Below a robot's knee joint comes a hollow elbow. Please design the short piece that joins them. Thirty a year.

Take the coupling face as z = 0. On the knee side a collar and its wire ring need a 46.5 mm spigot up to z = 3.4, with a groove of 0.5 mm radius, 0.4 deep, at z = 1.15. Two 2.5 mm dowels, 6 long, stand 2.6 out of the face at (±20.6, 3). The knee's eight contact pins carry 48 V and can reach up to the face, within 10 mm of the centre; nothing connects to them here, and they must be covered.

The elbow's end lies at z = 14: 50 mm outside, 34 mm bore, three M2.5 threads on a 19.7 mm radius at 90°, 210° and 330°, and a 2 mm dowel at (0, −21) standing 2 out. The knee bends the piece with 7 N·m.

Nearly everything here is round, so the neck is turned from 6061 and then drilled. A 33.95 mm pilot, 2.5 mm long, centres it in the elbow's bore, and the dowel sets its angle.

The screws can only go in from the coupling face, since the elbow closes the other end. Their heads sink 7 mm deep, which leaves 7 mm of metal beneath; an M2.5 × 12 then reaches 5 mm into the elbow. At 7 N·m, tipping about the far edge, the worst screw carries about 7,000 / 44.7 = 157 N.

A 31 mm bore saves weight and still leaves 1.8 mm beside the screw heads. I do not bore it right through: a 1.5 mm web stays across it from z = 1.2. It shuts the live pins off from the hollow elbow and keeps 1.2 mm away from their tips. The surface is anodised.

The part in FreeCAD (millimetres):

```python
"""Elbow neck."""

import math
import FreeCAD as App
import Part
from FreeCAD import Vector

TUBE_D = 50
SPIGOT_D, SPIGOT_L, SPIGOT_LEAD = 46.5, 3.4, 0.4
GROOVE_R, GROOVE_DEPTH, GROOVE_Z = 0.5, 0.4, 1.15
GROOVE_AT = (SPIGOT_D / 2 - GROOVE_DEPTH + GROOVE_R, GROOVE_Z)
DOWEL_D = 2.5
PIN_FIT = 0.015  # their seats are reamed so much under
DOWELS = [(20.6, 3), (-20.6, 3)]  # off centre, so that the coupling closes one way only
DOWEL_SEAT_DEPTH = 4.2
CLOCK_OUT = 2
CLOCK_SLIP_D = 2.03
EDGE, REAMER_END = 0.3, 0.7  # lead-in chamfer; room under a dowel
PILOT_PLAY = 0.05
NECK_L = 14
ELBOW_BORE, NECK_BORE, NECK_PILOT_L, NECK_SEAT = 34, 31, 2.5, 7
NECK_WEB_Z = (1.2, 2.7)  # covers the knee's live pins
NECK_SCREWS = [(19.7 * math.cos(a), 19.7 * math.sin(a)) for a in (math.radians(90 + 120 * k) for k in range(3))]
NECK_DOWEL = (0, -21)  # stands in the elbow's end
SCREWS = {1.6: (0.35, 1.8, 3.3), 2: (0.4, 2.2, 4.1), 2.5: (0.45, 2.7, 4.8), 3: (0.5, 3.4, 6), 4: (0.7, 4.5, 7.5)}
UP, DOWN = Vector(0, 0, 1), Vector(0, 0, -1)


def half_section(points):
    """The half section (r, z) of a turned piece."""
    return Part.Face(Part.makePolygon([Vector(x, 0, z) for x, z in points + points[:1]]))


def bores(z, into, points, d, depth):
    """Round holes that go into the face at z."""
    return [Part.makeCylinder(d / 2, depth, Vector(x, y, z), into) for x, y in points]


def lead_in(z, into, points, d):
    """The chamfer at the mouth of bores that take a bearing, pin or pilot."""
    return [Part.makeCone(d / 2 + EDGE, d / 2 - EDGE, 2 * EDGE, Vector(x, y, z), into) for x, y in points]


def counterbored(z, into, points, size, seat, depth):
    return bores(z, into, points, SCREWS[size][1], depth) + bores(z, into, points, SCREWS[size][2], seat)


def spigot_outline():
    """The collar's seat, from the coupling face up."""
    return [(SPIGOT_D / 2 - SPIGOT_LEAD, 0), (SPIGOT_D / 2, SPIGOT_LEAD)]


def ring_groove():
    return Part.makeTorus(GROOVE_AT[0], GROOVE_R, Vector(0, 0, GROOVE_Z))


def dowel_holes(z, into, points, d, depth):
    return bores(z, into, points, d, depth) + lead_in(z, into, points, d)


def clock_holes(z, into, points):
    """Where the elbow's dowel enters, which sets the angle."""
    return dowel_holes(z, into, points, CLOCK_SLIP_D, CLOCK_OUT + REAMER_END)


r, pilot, top = TUBE_D / 2, (ELBOW_BORE - PILOT_PLAY) / 2, NECK_L + NECK_PILOT_L
web_z0, web_z1 = NECK_WEB_Z
section = half_section([(0, web_z0), (NECK_BORE / 2, web_z0),
                        (NECK_BORE / 2, 0), *spigot_outline(), (SPIGOT_D / 2, SPIGOT_L), (r, SPIGOT_L), (r, NECK_L - 0.2), (r - 0.2, NECK_L),
                        (pilot, NECK_L), (pilot, top - EDGE), (pilot - EDGE, top), (NECK_BORE / 2, top),
                        (NECK_BORE / 2, web_z1), (0, web_z1)])
part = section.revolve(Vector(0, 0, 0), Vector(0, 0, 1), 360)
part = part.cut(ring_groove())
for hole in (dowel_holes(0, UP, DOWELS, DOWEL_D - PIN_FIT, DOWEL_SEAT_DEPTH)
             + counterbored(0, UP, NECK_SCREWS, 2.5, NECK_SEAT, NECK_L)
             + clock_holes(NECK_L, DOWN, [NECK_DOWEL])):
    part = part.cut(hole)

result = part.removeSplitter()
Part.show(result)
```
